Where a reception robot's head nods over its neck, children's fingers must stay out: nothing 8 mm thick may pass, even with a 10 N poke. The guard stands still on a flat yoke 37 mm below the nod axis, which ends 30 mm behind it and has M3 threads 18 mm each side and 24 back, and 29 each side and 13 forward; four 7 mm screw heads stand at 13.5 mm each way, two smaller ones 31 mm to each side, and cables rise through the middle. About the nod axis, in degrees from straight down, the head's front lip sweeps from 67 to 112 at 45 mm radius and its rear lip from 62 to 107 at 66.5 mm, while cheeks about 83 mm apart inside run beside the rear and stop at 46.5 mm radius in front, where the screen's flat back comes within 44.4 mm of the axis; we build 1,000 a year, for indoors.

Only a surface curved about the nod axis keeps the same gap through the whole nod. The front curve has an outer radius of 42.5 mm and the rear one 64 mm, so both lips pass at 2.5 mm, and the screen's back at 1.9 mm. The curves run from 38 to 114 degrees and from 57 to 108, past the lips at both ends of travel.

In front the shield is 86 mm wide and lies behind the cheeks' edges with 4 mm between. At the rear it has to pass between the cheeks, so it narrows to 76 mm.

One strip of 1 mm 5052 aluminium makes both curves and the foot: laser-cut, rolled at the ends, bent at two knees and painted. A 10 N poke at the rear's top edge, 60 mm above the foot, gives 0.60 N m on 12.7 mm³, or 47 MPa. With 28 mm of foot free behind its screws, that edge flexes by about 4 mm, which opens the gap there from 2.5 to about 6.5 mm. A poke at a corner also twists the curve, by another 1.4 mm, which makes 7.9 mm, and two screws 36 mm apart hold the foot less firmly than this sum assumes. So the shield as drawn misses the need: 1 mm sheet does not surely keep 8 mm out. It must be 1.5 mm thick, with the same outer radii. That is 3.4 times as stiff, and the same poke then opens the gap to between 4 and 5 mm. The gap still needs a probe test under load.

Holes of 8 mm clear the screw heads, and one of 24 mm passes the cables.

CAD program (FreeCAD, mm):

```python
"""Neck shield. A foot on the yoke, and a curve about the nod axis at each end.

Heights count from the floor, with the nod axis at 1015; y runs to the back.
"""

import math
import FreeCAD as App
import Part
from FreeCAD import Vector

FAR = 1500


def both(*spots):
    """The spots and their mirror images about the centre line."""
    return [(way * x, *rest) for x, *rest in spots for way in ((1, -1) if x else (1,))]


def four(x, y):
    return [(a * x, b * y) for b in (-1, 1) for a in (1, -1)]


def polar(radius, degrees):
    return radius * math.cos(math.radians(degrees)), radius * math.sin(math.radians(degrees))


PLATE = 3
SPINDLE_SPIGOT = 22
SPINDLE_HOLES = 13.5
YOKE_Z = 975
YOKE_DEPTH = 42
NOD_Z = 1015
SLEEVE_SCREW_X = 31
SHIELD_T = 1
SHIELD_SCREWS = both((18, 24), (29, -13))
SHIELD_FRONT, SHIELD_REAR = (42.5, 86, 38, 114), (64, 76, 57, 108)  # radius, width, start and end in degrees from straight down


def strip(points, t, radii):
    """The section of sheet t thick, bent along the points of its middle line in the YZ plane; radii are the inner ones, one for each bend."""
    ways = [(b - a).normalize() for a, b in zip(points, points[1:])]
    aside = [Vector(0, -w.z, w.y) * (t / 2) for w in ways]
    ends = [Part.LineSegment(p + n, p - n).toShape() for p, n in ((points[0], aside[0]), (points[-1], aside[-1]))]
    sides = []
    for side in (1, -1):
        edges = []
        last = points[0] + aside[0] * side
        for k, r in enumerate(radii):
            half = ways[k].getAngle(ways[k + 1]) / 2
            cut = (r + t / 2) * math.tan(half)
            start = points[k + 1] - ways[k] * cut + aside[k] * side
            end = points[k + 1] + ways[k + 1] * cut + aside[k + 1] * side
            inward = (ways[k + 1] - ways[k]).normalize()
            centre = points[k + 1] + inward * ((r + t / 2) / math.cos(half))
            middle = centre - inward * (start - centre).Length
            edges += [Part.LineSegment(last, start).toShape(), Part.Arc(start, middle, end).toShape()]
            last = end
        edges.append(Part.LineSegment(last, points[-1] + aside[-1] * side).toShape())
        sides.append(edges)
    return Part.Face(Part.Wire(sides[0] + [ends[1]] + sides[1][::-1] + [ends[0]]))


def holes(spots, d, z, depth):
    """Upright drills for the spots, reaching depth to each side of height z."""
    return [Part.makeCylinder(d / 2, 2 * depth, Vector(x, y, z - depth)) for x, y in spots]


def shield_curve(way, radius, start, end):
    """Corners of the middle line, from the foot to the front (-1) or the rear (1): a knee, the curve's corner and a short flat."""
    middle, foot, sweep = radius - SHIELD_T / 2, YOKE_Z + PLATE + SHIELD_T / 2 - NOD_Z, end - start
    first, last = Vector(0, *polar(middle, start - 90)), Vector(0, *polar(middle, end - 90))
    knee = first - Vector(0, *polar(1, start)) * ((first.z - foot) / math.sin(math.radians(start)))
    corner = Vector(0, *polar(middle / math.cos(math.radians(sweep / 2)), start + sweep / 2 - 90))
    return [Vector(0, way * p.y, NOD_Z + p.z) for p in (knee, corner, last + Vector(0, *polar(3, end)))]


(front_r, width, *front), (rear_r, rear_width, *rear), foot = SHIELD_FRONT, SHIELD_REAR, YOKE_Z + PLATE
line = shield_curve(-1, front_r, *front)[::-1] + shield_curve(1, rear_r, *rear)
section = strip(line, SHIELD_T, [front_r - SHIELD_T, SHIELD_T, SHIELD_T, rear_r - SHIELD_T])
shield = section.translated(Vector(-width / 2, 0, 0)).extrude(Vector(width, 0, 0))
shield = shield.cut([Part.makeBox(width - rear_width / 2, FAR, FAR, Vector(x, YOKE_DEPTH / 2, 0)) for x in (-width, rear_width / 2)])
drills = holes(SHIELD_SCREWS, 3.4, foot, 2)
drills += holes(four(SPINDLE_HOLES, SPINDLE_HOLES) + both((SLEEVE_SCREW_X, 0)), 8, foot, 2)
drills += holes([(0, 0)], SPINDLE_SPIGOT + 2, foot, 2)

result = shield.cut(drills)
Part.show(result)
```
